The wrist of a robot has to be carried ahead of its forearm, and this part bridges the gap. Datum is the back of the wrist's bearing plate, a disc of 200 x 20 mm; forward is positive.

The forearm's end face lies at -336 mm. It has a 204 mm bore, 6 mm deep, twelve M8 threads on a 228 mm circle and a 6 mm dowel hole at (0, 114). Ahead of the plate comes the gear case, 210 mm across, from +10 mm. Ten M8 screws on a 172 mm circle, at every 30° but for (0, ±86), pass through the plate into it from behind, and a 6 mm dowel on that circle, at (-83.07, -22.26), sticks 11 mm out of the plate's back.

Inside, a motor with a 110 mm square flange reaches back from the plate, 146 mm across its corners. Two 34 mm shafts turn at (0, ±75). Close behind the plate, the one at (0, -75) carries a pulley, 40 mm across with its belt, which runs to the middle. They must stay in line with motors on the forearm.

The load is 1,200 N, 935 mm ahead of the forearm's face, with up to 1,960 Nm of twist. Build 300 a year.

I sand-cast it in A356, lying round a core, and turn the fits. The wall is 8 mm. Under the payload it sees about 5 MPa in bending and 4 MPa in shear at peak twist, so strength doesn't ask for more.

A flange of 250 x 16 mm takes the twelve screws, with a spigot that centres in the forearm. At the front an inner ledge 18 mm thick backs the bearing plate. Ten screws go through ledge and plate into the gear case and clamp all three. The tube stops 0.5 mm short of the case, so the clamping force passes through the plate.

The ledge's bore is 152 mm, which lets the motor's corners through. The two shafts would still cut into the ledge, so it has a 48 mm notch for each. The belt clears its notch by only 1 mm, so I mill both. A dowel hole at either end fixes the angle and keeps the shafts in line with their motors.

The model, in build123d:

```python
"""Wrist tube."""

import math
from typing import NamedTuple
from build123d import *

class Screws(NamedTuple):
    """A screwed joint: places in the joint face, thread, screw length and the thickness that is clamped."""
    places: tuple
    size: int
    length: int
    grip: float

    @property
    def depth(self):
        return self.length - self.grip + 2 * PITCH[self.size]


class Round(NamedTuple):
    """A turned shape along z: steps (diameter, up to z) outside and inside, grooves (diameter, from z, to z), and the edges (diameter, z) that lead a seal on."""
    start: float
    outside: tuple
    inside: tuple = ()
    grooves: tuple = ()
    recesses: tuple = ()
    edge: float = 0.5
    leads: tuple = ()

    @property
    def end(self):
        return self.outside[-1][1]

    @property
    def d(self):
        return max(d for d, _ in self.outside)


class Reducer(NamedTuple):
    """A cycloidal reducer. z = 0 is the back of its flange, and z points to the output."""
    body: float
    back: float
    flange: float
    front: float
    output: float
    face: float
    bore: float
    case_screws: Screws
    output_screws: Screws

    @property
    def seat(self):
        return self.back + 4

    @property
    def play(self):
        return WIDE_PLAY if self.body > 200 else 2 * PLAY


def polar(radius, angle, centre=(0, 0)):
    return centre[0] + radius * math.cos(math.radians(angle)), centre[1] + radius * math.sin(math.radians(angle))


def ring(d, count, first=0, centre=(0, 0)):
    return tuple(polar(d / 2, first + 360 * k / count, centre) for k in range(count))


def from_below(places):
    return [(x, -y) for x, y in places]


def up(z, x=0, y=0):
    return Plane((x, y, z), (1, 0, 0), (0, 0, 1))


def down(z, x=0, y=0):
    return Plane((x, y, z), (1, 0, 0), (0, 0, -1))


PITCH = {3: 0.5, 4: 0.7, 5: 0.8, 6: 1, 8: 1.25, 10: 1.5, 12: 1.75, 16: 2, 20: 2.5, 24: 3}
CLEARANCE = {3: 3.4, 4: 4.5, 5: 5.5, 6: 6.6, 8: 9, 10: 11, 12: 13.5, 16: 17.5, 20: 22, 24: 25}
COUNTERBORE = {4: 8, 5: 10, 6: 11, 8: 15, 10: 18, 12: 20, 16: 26, 20: 33}
CENTRE = ((0, 0),)
PLAY = 0.04
WIDE_PLAY = 0.12
LEAD = 0.5
PIN_DEPTH = 12
SEAL_LEAD = 1.25, 2.5  # DIN 3760 lead-in cone: its rise and its length
R4 = Reducer(150, 35, 184, 30, 130, 36, 52.2, Screws(ring(168, 12, 15), 8, 30, 14), Screws(ring(92, 10), 10, 80, 60))
SPIGOT_DEPTH = 5
FOREARM_END = 880
FOREARM_MOUTH = 194
PLATE_X, TUBE_D, PLATE_D, PLATE_THICK = 1216, 210, 200, 20
GEAR_FLOOR = 48
J4_SEAT = 100
TUBE_START = FOREARM_END - PLATE_X
TUBE_SPIGOT, TUBE_FLANGE, TUBE_LEDGE, TUBE_NOTCH, TUBE_NOTCH_Y = 204, 250, 152, 48, 72
WRIST_TUBE_SCREWS = Screws(ring(228, 12, 15), 8, 35, 16)
CASE_SCREWS = Screws(tuple(p for p in ring(172, 12) if abs(p[0]) > 1), 8, 55, 38)
PLATE_PIN = polar(86, 165)
TUBE_PIN = polar(114, 90)
GEAR_CASE = Round(10, ((TUBE_D, 126),), ((PLATE_D, PLATE_THICK), (120, GEAR_FLOOR), (112, 63), (R4.body, J4_SEAT), (187, 126)))
COVER_PIN = 6


def post(d, z0, z1, places=CENTRE, at=Plane.XY, draft=0, mode=Mode.ADD):
    """Round bosses or holes, d across at z1; with draft they widen toward z0."""
    root = d / 2 + abs(z1 - z0) * math.tan(math.radians(draft))
    way = Plane((0, 0, z0), (1, 0, 0), (0, 0, z1 - z0))
    one = Solid.make_cone(root, d / 2, abs(z1 - z0), way) if draft else Solid.make_cylinder(d / 2, abs(z1 - z0), way)
    add([at * Pos(*p) * one for p in places], mode=mode, clean=False)


def spun(points, at=Plane.XY):
    """The outline (radius, z), revolved."""
    return at * Solid.revolve(Face(Wire.make_polygon([(r, 0, z) for r, z in points])), 360, Axis.Z)


def sink(at, outline, places):
    tool = spun(outline)
    add([at * Pos(*p) * tool for p in places], mode=Mode.SUBTRACT, clean=False)


def drilled(at, d, depth, places=CENTRE):
    post(d, -depth, 1, places, at, mode=Mode.SUBTRACT)


def bored(at, d, depth, places=CENTRE):
    """A seat with a lead-in chamfer."""
    sink(at, [(0, -depth), (d / 2, -depth), (d / 2, -LEAD), (d / 2 + 2 * LEAD, LEAD), (0, LEAD)], places)


def cleared(at, screws, counterbore=0):
    """Clearance holes from the joint face up to the heads, and counterbores above them."""
    r, head = CLEARANCE[screws.size] / 2, COUNTERBORE.get(screws.size, 0) / 2
    top = [(r, screws.grip), (head, screws.grip), (head, screws.grip + counterbore)] if counterbore else [(r, screws.grip + 1)]
    sink(at, [(0, -1), (r, -1), *top, (0, top[-1][1])], screws.places)


def contour(shape, side):
    """Points (diameter, z) along the outside (1) or the inside (-1) of a turned shape, with its edges broken."""
    steps, points, z0 = shape.outside if side > 0 else shape.inside, [], shape.start
    if not steps or steps[-1][1] < shape.end:
        steps = (*steps, (0, shape.end))
    for k, (d, z1) in enumerate(steps):
        for z, way, other in ((z0, 1, k - 1), (z1, -1, k + 1)):
            rise = side * (d - steps[other][0]) / 2 if 0 <= other < len(steps) else math.inf
            drop, run = SEAL_LEAD if (d, z) in shape.leads else (shape.edge, shape.edge)
            points += [(d - side * 2 * drop, z), (d, z + way * run)][::way] if d and rise > drop else [(d, z)]
        z0 = z1
    return points


def turned(shape, at=Plane.XY):
    solid = spun([(d / 2, z) for d, z in contour(shape, 1) + contour(shape, -1)[::-1]])
    for d, z0, z1 in shape.grooves:
        solid -= spun([(d / 2, z0), (shape.d, z0), (shape.d, z1), (d / 2, z1)])
    for d, z0, z1 in shape.recesses:
        solid -= spun([(0, z0), (d / 2, z0), (d / 2, z1), (0, z1)])
    add(at * solid)


TUBE_NOTCHES = (0, TUBE_NOTCH_Y), (0, -TUBE_NOTCH_Y)
LEDGE_BACK = PLATE_THICK - CASE_SCREWS.grip
WRIST_TUBE = Round(TUBE_START - SPIGOT_DEPTH, ((TUBE_SPIGOT - WIDE_PLAY, TUBE_START), (TUBE_FLANGE, TUBE_START + WRIST_TUBE_SCREWS.grip), (TUBE_D, GEAR_CASE.start - 0.5)),
                   ((FOREARM_MOUTH, LEDGE_BACK), (TUBE_LEDGE, 0), (PLATE_D, GEAR_CASE.start - 0.5)), edge=1)

with BuildPart() as part:
    turned(WRIST_TUBE)
    cleared(up(TUBE_START), WRIST_TUBE_SCREWS)
    drilled(Plane.XY, CLEARANCE[CASE_SCREWS.size], -LEDGE_BACK, CASE_SCREWS.places)
    drilled(Plane.XY, TUBE_NOTCH, -LEDGE_BACK, TUBE_NOTCHES)
    bored(Plane.XY, COVER_PIN, PIN_DEPTH + 2, from_below([PLATE_PIN]))
    bored(down(TUBE_START), COVER_PIN, PIN_DEPTH, from_below([TUBE_PIN]))

result = part.part
```
